- End piece for a tendon's sheath in a robotic hand. Under load it must stand hard on its seat. When the tendon goes slack it must lift by up to 2.9 mm, still guided, and take up the slack.
- Sheath: 2.0 mm outside, pushed in and held by the tendon's own pull.
- Tendon: 0.6 mm braid, up to 0.85 mm at a splice, which has to be drawn through.
- Seat: a flat face with a 1.7 mm hole, at least 7.7 mm deep.
- Lifting spring: 3.7 mm outside, 2.9 inside, 5.2 long when the ferrule is seated, 4.5 N. It stands on the same flat face.
- Thrust through the sheath: 250 N, or 340 N in a knock.
- Neighbours may be 4.2 mm away, centre to centre.
- 22 per hand: 4,400 a year.

At 4,400 a year this should drop off a bar lathe complete, so every feature is round and on one axis. Free-cutting brass also slides well in the seat's hole.

- **Stem:** 1.62 mm, 6 long. After a 2.9 mm lift, 3.1 mm is still in the hole, so the ferrule can't tip out.
- **Shoulder:** 2.8 mm, which fits inside the spring. It bears on the ring outside the 1.7 mm hole, 3.9 mm², so 340 N gives about 87 MPa.
- **Flange:** 3.7 mm across and 0.6 thick, as wide as the spring and no wider, because of the neighbours.
- **Socket:** 2.1 mm, 4.5 deep. It stops 1.3 mm short of the shoulder, so the sheath's thrust passes through solid metal there.
- **Bore:** 1.0 mm, which lets the 0.85 mm splice through.

The part in OpenSCAD (millimetres):

```openscad
// Sheath ferrule.

$fn = 96;

SHEATH_SEAT = 2.1;
FERRULE_STEM = [1.62, 6];  // diameter, length
FERRULE_D = 2.8;
FERRULE_FLANGE_T = 0.6;
FERRULE_BORE = 1;
FERRULE_SEAT_LEN = 4.5;
SPRING_D = 3.7;
SPRING_LEN = 5.2;
eps = 0.01;

// A stepped round piece, from [diameter, from, to].
module turned(steps, bore = 0) {
    rotate_extrude()
        polygon([
            [bore / 2, steps[0][1]],
            for (s = steps) for (z = [s[1], s[2]]) [s[0] / 2, z],
            [bore / 2, steps[len(steps) - 1][2]]
        ]);
}

FERRULE_END = -SPRING_LEN - FERRULE_FLANGE_T;
FERRULE = [
    [SPRING_D, FERRULE_END, -SPRING_LEN],
    [FERRULE_D, -SPRING_LEN, 0],
    [FERRULE_STEM[0], 0, FERRULE_STEM[1]]
];

module ferrule() {
    difference() {
        turned(FERRULE, FERRULE_BORE);
        translate([0, 0, FERRULE_END - eps])
            cylinder(d = SHEATH_SEAT, h = FERRULE_SEAT_LEN + eps);
    }
}

ferrule();
```
